Inside a boxing robot's padded mitt there has to be a fist. It sits on the servo that bends the wrist, and moves with that servo's case.

Datum is the bend axis, with z toward the knuckles and x toward the palm. The case is 36 x 36 mm in section and ends at z = 39.5. Both its side faces have M2.5 threads at x = ±12, z = 17 and 34. A 22 mm horn on one face and a like idler on the other turn about the axis; the wrist's two cheeks pass 5.5 mm outside these faces. A lead comes up the palm side and plugs into the case's end.

The mitt's foam lies behind x = -18.5, its pocket ends at z = 72, and its elastic strap closes round a fist 55 to 70 mm deep.

The wrist stalls at 2.5 N m, so the knuckles push with 35 N; blows come on top. Make it light. 40 a year.

I make the fist a hollow hood over the end of the servo. Its mix of open and closed sides would take several folds and joints in sheet metal, with hard edges under the mitt. Sintered PA12 gives it in one tough, light piece, and 40 a year would not pay for a mould.

All walls are 2 mm. The side walls lie 0.1 mm off the case and are screwed to both its faces. Button heads on them still clear the cheeks by 2 mm. The side walls start at z = 13, 2 mm beyond the horn. At the outer screws the 35 N gives 35 x 38 = 1330 N mm, under 1 MPa in walls this deep, so blows and handling set the thickness.

The hood ends at z = 72 to fill the pocket, and is 62 mm deep for the strap, with 8 mm radii on the palm side. These run across the fist, and alone would leave its long edges square, also the two that the strap bends over, so all its other outside corners are rounded by 1 mm. The openings' rims stay square, as nothing bends over them. The palm stays open up to z = 52, so the lead can turn into its socket. The side walls slope in toward the wrist.

The part in CadQuery (millimetres):

```python
"""Paddle. The fist, a hood over the tail of the hand's servo that is screwed to both its faces: x points to the palm, z counts from the elbow, and the bend axis is at z = 160."""

import cadquery as cq

CLEAR = {2: 2.4, 2.5: 2.9, 3: 3.4}  # clearance holes, by thread


class Servo:
    """A bus servo: z is its output axis, the case runs from head (+y) to tail (-y)."""

    def __init__(self, width, tail, thick, face_x, face_y):
        self.width = width
        self.tail = tail
        self.thick = thick
        self.face_x = face_x  # M2.5 holes in the front and rear faces
        self.face_y = face_y

    @property
    def face_holes(self):
        return [(way * self.face_x, y) for y in self.face_y for way in (1, -1)]


SMALL = Servo(width=36, tail=39.5, thick=36, face_x=12, face_y=(-17, -34))
BEND_AT = 160
PADDLE_Z, PADDLE_PALM, PADDLE_CHIN = (173, 232), 44, (28, 192)  # the fist; its side walls slope from this far out up to this height
PADDLE_WALL, PADDLE_PLAY, PADDLE_MOUTH = 2, 0.1, 212  # the palm is open up to here, for the servo's lead


def pad(x0, x1, z0, z1):
    return (
        cq.Workplane("XZ", origin=((x0 + x1) / 2, 0, (z0 + z1) / 2))
        .box(x1 - x0, z1 - z0, 2 * inner)
    )


PADDLE_HALF = SMALL.thick / 2 + PADDLE_PLAY + PADDLE_WALL

(z0, z1), (chin_x, chin_z), back, wall = PADDLE_Z, PADDLE_CHIN, -SMALL.width / 2, PADDLE_WALL
inner = PADDLE_HALF - wall

paddle = (
    cq.Workplane("XZ")
    .polyline([(back, z0), (chin_x, z0), (PADDLE_PALM, chin_z), (PADDLE_PALM, z1), (back, z1)])
    .close()
    .extrude(PADDLE_HALF, both=True)
    .edges("|Y").filter(lambda e: e.Center().x > 0).fillet(8)
)
# The strap bends over the long edges; what is left out here are the ends of the 8 mm radii
paddle = paddle.edges().filter(lambda e: abs(e.Center().y) > 1 or e.Center().x < 0).fillet(1)

hollow = (
    pad(back + wall, PADDLE_PALM - wall, z0, z1 - wall).edges("|Y").fillet(6)
    .union(pad(back, PADDLE_PALM, z0, BEND_AT + SMALL.tail + 1))
    .union(pad(0, PADDLE_PALM, z0, PADDLE_MOUTH))
)
screws = (
    cq.Workplane("XZ")
    .pushPoints([(x, BEND_AT - y) for x, y in SMALL.face_holes])
    .circle(CLEAR[2.5] / 2)
    .extrude(PADDLE_HALF, both=True)
)

result = paddle.cut(hollow).cut(screws)
```
